Users lock the tilt of a phone holder by turning this knob with two fingers, which has to put about 250 N into an M5 × 35 hexagon bolt (head 8 across flats, 3.5 high). The knob bears on a 10 mm washer, taken as datum; the hinge's nut lies 18.6 to 23.3 mm beyond that face, and on the knob's own side a foot reaches 7 mm out with its top 12 mm below the bolt's axis. Yearly need is 30,000, for indoor use.

Pulling 250 N with an M5 thread takes about 0.2 × 250 N × 5 mm = 0.25 N m. On a grip of 22.5 mm diameter that is 22 N at the rim, fair for two fingers, and 18 shallow flutes stop them slipping.

A neck 7.5 mm long and about 9.5 across carries the grip past the end of the foot. The grip's 11.25 mm radius also stays above the foot's top.

I mould ABS over the bolt's head, so the hexagon takes the torque and nothing can work loose. The head seats 12 mm from the washer, which leaves 23 mm of bolt beyond it and 4.4 mm in the nut. Two millimetres of plastic cover the head. A ring-shaped recess behind the grip keeps the sections even, and 1° of draft lets the flutes leave the mould.

CAD program (build123d, mm):

```python
"""Tilt knob. Along +z from the end of its neck."""

from math import radians, tan
from build123d import *

WALL = 2.0
DRAFT = 1.0  # degrees
FINE_DRAFT = 0.6  # degrees, on the neck
BOLT_D = 5
BOLT_L = 35
BOLT_AF = 8.0
BOLT_HEAD = 3.5
KNOB_D = 22.5
KNOB_T = 10.0
KNOB_FLUTES = 18
NECK_D = 9.5
NECK_L = 7.5
BOLT_SEAT = NECK_L + 4.5  # from the neck's end to the bolt's head
UP = (Align.CENTER, Align.CENTER, Align.MIN)
DOWN = (Align.CENTER, Align.CENTER, Align.MAX)
CUT = Mode.SUBTRACT


def lean(height, angle=FINE_DRAFT):
    return height * tan(radians(angle))


def outline(corners):
    """A face through corners (x, y) or (x, y, radius)."""
    with BuildSketch() as sketch:
        Polygon(*[c[:2] for c in corners], align=None)
        for x, y, radius in (c for c in corners if len(c) == 3):
            fillet(sketch.vertices().sort_by_distance((x, y, 0))[0], radius)
    face = sketch.sketch.face()
    return face if face.normal_at().Z > 0 else -face


def posts(places, d, start, end, mode=Mode.ADD, angle=FINE_DRAFT):
    """Drafted round posts or holes along z: d across at start, narrower at end."""
    height = abs(end - start)
    with Locations(*[(x, y, start) for x, y in places]):
        Cone(d / 2, d / 2 - lean(height, angle), height, rotation=(0 if end > start else 180, 0, 0), align=UP, mode=mode)


def drafted(face, plane, amount, angle=FINE_DRAFT):
    """A prism from a face laid on plane, narrowing as it leaves the plane."""
    prism = Solid.extrude(face, (0, 0, abs(amount)))
    prism = prism.draft(prism.faces().sort_by(Axis.Z)[1:-1], Plane.XY, angle)
    return plane.location * (prism if amount > 0 else prism.mirror(Plane.XY))


def fluted(d, flutes, radius, depth):
    with BuildSketch() as sketch:
        Circle(d / 2)
        with PolarLocations(d / 2 + radius - depth, flutes, start_angle=180 / flutes):
            Circle(radius, mode=CUT)
    return sketch.sketch.face()


def turned(corners):
    """A solid of revolution about z from corners (r, z) or (r, z, radius)."""
    return Solid.revolve(Plane.XZ.location * outline(corners), 360, Axis.Z)


def make_hinge_bolt():
    with BuildPart() as part:
        with BuildSketch():
            RegularPolygon(BOLT_AF / 2, 6, major_radius=False)
        extrude(amount=BOLT_HEAD)
        Cylinder(BOLT_D / 2, BOLT_L, align=DOWN)
        chamfer(part.edges().filter_by(GeomType.CIRCLE).sort_by(Axis.Z)[0], 0.6)
    return part.part


top = NECK_L + KNOB_T
with BuildPart() as part:
    add(drafted(fluted(KNOB_D, KNOB_FLUTES, 1.9, 0.6), Plane.XY.offset(NECK_L), KNOB_T, DRAFT))
    add(turned([(0, 0), (KNOB_D, 0), (KNOB_D, top - 6), (KNOB_D / 2 + 0.3, top - 1.3), (KNOB_D / 2 - 1.2, top), (0, top)]), mode=Mode.INTERSECT)
    add(turned([(6.2, NECK_L), (8.8, NECK_L), (8.6, top - WALL, 0.6), (6.5, top - WALL, 0.6)]), mode=CUT)
    posts([(0, 0)], NECK_D + 0.1, NECK_L, 0)
    add(make_hinge_bolt().moved(Pos(Z=BOLT_SEAT)), mode=CUT)

result = part.part
```
